Two coolant filters lie above two electric motors. When a filter's lid is opened, up to 10 l can spill, and it mustn't fall on the motor below. We need a catcher under each filter, 600 a year.

Datum: the underside of the first support arm, on the filter's centreline, x towards the lid. The arms are 40 mm wide, at x = 0 and 280, with M6 threads in their undersides at y = ±216. The filter's drain valve is at x = 391 and reaches 29 mm below the datum; the lid joint is at x = 558. Both drip within y = ±175. The motor runs from x = 60 to 840, and its terminal box comes up to 108 mm below the datum.

A bought drain elbow, 15 mm bore and 31 mm deep, goes under the catcher. Its hose has to drop clear of the motor. Stay between x = −60 and 1,000, and within y = ±240.

This is a shallow pan that hangs from the two arms and reaches out past the lid. It is 304 stainless, 2 mm thick, laser-cut and folded, with its corners TIG-welded shut.

It runs from x = −40 to 900 and is 400 mm wide, wider than anything that drips. The sides are 40 mm high, which leaves 9 mm between the drain valve and the floor. The ends are 34.5 mm high and set the capacity at about 12 l.

The long sides turn out into 28 mm rims, which carry four 7.5 mm holes for M6 screws into the arms. The rims also stiffen the pan, because 620 mm of it overhangs the second arm. Full, it weighs about 21 kg, and the bending stress at that arm stays under 10 MPa.

The outlet is at x = 870, 30 mm past the motor's end, so the hose falls free. Under the pan, 68 mm remains above the terminal box.

The part in FreeCAD (millimetres):

```python
"""Drip pan. Roofs a motor under its filter's lid and drain.

The origin is the middle of the pan's underside, 430 along x from the brief's datum and 40 below it.
The x values in TRESTLE_X, PAN_X and PAN_OUTLET are 380 more than the brief's.
"""

import FreeCAD as App
import Part
from FreeCAD import Vector

WIDE_M6 = 7.5
BEND_R = 3
OUTLET_D = 15
TRESTLE_X = (380, 660)
PAN_X, PAN_W, PAN_H, PAN_T, PAN_RIM, PAN_SCREW, PAN_OUTLET = (340, 1280), 400, 40, 2, 29, 216, 1250


def bend_radius(t):
    return max(BEND_R, 2 * t - 4)


def path(*points):
    return Part.makePolygon([Vector(u, v, 0) for u, v in points])


def quarter(u, v, radius, start):
    """A quarter circle around (u, v), anticlockwise from the start angle."""
    return Part.makeCircle(radius, Vector(u, v, 0), Vector(0, 0, 1), start, start + 90)


def folded(outline, length):
    """A sheet along z, centred, from the outline of the right half of its section."""
    half = Part.Face(Part.Wire(outline)).extrude(Vector(0, 0, length))
    sheet = half.fuse(half.mirror(Vector(0, 0, 0), Vector(1, 0, 0)))
    return sheet.translated(Vector(0, 0, -length / 2))


def basin(length, width, depth, t, rim):
    """A folded tray whose long sides turn out as rims. Its corners meet within 0.3 and are TIG-welded shut, notch and all."""
    x, y, m, r = (length - t) / 2, (width - t) / 2, t / 2, bend_radius(t)
    notch = t + r
    top = depth - notch - 0.5

    # floor and short sides
    bend = x + m - notch
    ends = folded(
        [
            path((bend, t), (0, t), (0, 0), (bend, 0)),
            quarter(bend, notch, notch, 270),
            path((x + m, notch), (x + m, top), (x - m, top), (x - m, notch)),
            quarter(bend, notch, r, 270),
        ],
        width - 2 * notch,
    ).rotated(Vector(0, 0, 0), Vector(1, 0, 0), 90)

    # floor, long sides and rims
    bend = y + m - notch
    rim_bend = y + m + r
    sides = folded(
        [
            path((bend, t), (0, t), (0, 0), (bend, 0)),
            quarter(bend, notch, notch, 270),
            path((y + m, notch), (y + m, depth - notch)),
            quarter(rim_bend, depth - notch, r, 90),
            path((rim_bend, depth - t), (y + rim, depth - t), (y + rim, depth), (rim_bend, depth)),
            quarter(rim_bend, depth - notch, notch, 90),
            path((y - m, depth - notch), (y - m, notch)),
            quarter(bend, notch, r, 270),
        ],
        length - 2 * notch,
    ).rotated(Vector(0, 0, 0), Vector(1, 1, 1), 120)

    # walls drawn out to the corners above the notches
    low = notch + 0.5
    end_y = y - m - 0.2
    side_x = x - m - 0.2
    walls = [Part.makeBox(t, 2 * end_y, top - low, Vector(c - m, -end_y, low)) for c in (-x, x)]
    walls += [Part.makeBox(2 * side_x, t, top - low, Vector(-side_x, c - m, low)) for c in (-y, y)]

    return ends.multiFuse([sides] + walls).removeSplitter()


middle = sum(PAN_X) / 2
holes = [
    Part.makeCylinder(WIDE_M6 / 2, PAN_H, Vector(x - middle, s * PAN_SCREW, 0))
    for x in TRESTLE_X
    for s in (-1, 1)
]
holes.append(Part.makeCylinder(OUTLET_D / 2, PAN_H, Vector(PAN_OUTLET - middle, 0, 0)))

result = basin(PAN_X[1] - PAN_X[0], PAN_W, PAN_H, PAN_T, PAN_RIM).cut(holes)
Part.show(result)
```
